Two beams run fore and aft in the bottom ring of an underwater vehicle's frame, and carry its hopper, ballast pump and battery supports. Four a year.

Measured from the beam's middle, with the stern positive:

- The ring's rails are 40 x 40 mm, in 316; their inner faces are at ±490 mm. Top and bottom must lie flush with them.
- Hopper: an M6 screw from above at -470.
- Sensor bar: M6 screws from below at -465 and -415.
- Pump: M8 screws right through from below at 350 and 440.
- Ready-made inserts in 316: M6 threaded bosses, 12 mm outside and 10 long; M8 sleeves, 14 outside and 40 long.
- Load: 1,200 N spread along the beam on deck, doubled during a lift.
- The beam is open to the sea at 6,000 m and must flood and drain.

A 40 x 40 x 3 mm tube in 316 lies flush with the rails and welds to them. It is sawn square to 980 mm.

Taken as resting on its ends only, it bends under 2,400 N x 0.98 m/8 = 294 N·m. Over 4,860 mm³ that is 60 MPa, against a yield of about 205.

A 3 mm wall holds only three turns of an M6 thread, so the three M6 points get 12.25 mm holes in one wall for the bosses. The bosses at -470 and -465 come from opposite walls and, at 10 mm long each, stay 20 mm apart. The pump's points get 14.25 mm holes through top and bottom; there the sleeves take the squeeze that would otherwise dent the tube.

The ends are closed by the rails. Four 6 mm vents, two in the bottom and two in a side, therefore let water in and out. At mid-height the side vents would trap about 0.47 L of air above them at launch, which only the sea's pressure would then squeeze small. They therefore sit 12 mm higher, which leaves less than 0.07 L. All holes are drilled in a jig before welding.

The part in FreeCAD (millimetres):

```python
"""Floor beam."""

import FreeCAD as App
import Part
from FreeCAD import Vector

Y = Vector(0, 1, 0)
Z = Vector(0, 0, 1)
TUBE = 40
FRAME_TUBE = (TUBE, TUBE, 3, 4)  # width, height, wall, corner radius
FRAME_FLAT, FRAME_SIDE = 530, 300  # half across the flats, half of a long side
INSIDE, BAY = FRAME_FLAT - TUBE, FRAME_SIDE - TUBE
VENT = 6
VENT_RISE = 12  # the side vents sit this far above the middle, to let the air out
RAIL_SLEEVE_D = 14
BOSS_D, INSERT_PLAY = 12, 0.25
PUMP_X = 395
PUMP_FOOT = 45
HOPPER_SCREW_X = -470
BAR_X = -440
BAR_SCREW = 25

w, h, wall, r = FRAME_TUBE
length = 2 * INSIDE


def through(x, d):
    return Part.makeCylinder(d / 2, h, Vector(x, 0, h / 2), -Z)


def one_wall(x, way, d, rise=0):
    side = w if way.y else h
    return Part.makeCylinder(d / 2, wall + 1, Vector(x, 0, rise) - way * (side / 2), way)


def seat(d):
    return d + INSERT_PLAY


def vents(length, way=Z, rise=0):
    return [one_wall(s * (length / 2 - 50), way, VENT, rise) for s in (-1, 1)]


def rounded_bar(w, h, r):
    box = Part.makeBox(length, w, h, Vector(-length / 2, -w / 2, -h / 2))
    return box.makeFillet(r, [e for e in box.Edges if e.BoundBox.XLength > length / 2])


bores = [
    one_wall(HOPPER_SCREW_X, -Z, seat(BOSS_D)),
    *(one_wall(BAR_X + s * BAR_SCREW, Z, seat(BOSS_D)) for s in (-1, 1)),
    *(through(PUMP_X + s * PUMP_FOOT, seat(RAIL_SLEEVE_D)) for s in (-1, 1)),
    *vents(2 * BAY),
    *vents(760, Y, VENT_RISE),
]

piece = rounded_bar(w, h, r).cut(rounded_bar(w - 2 * wall, h - 2 * wall, r - wall))
for bore in bores:
    piece = piece.cut(bore)

result = piece
Part.show(result)
```
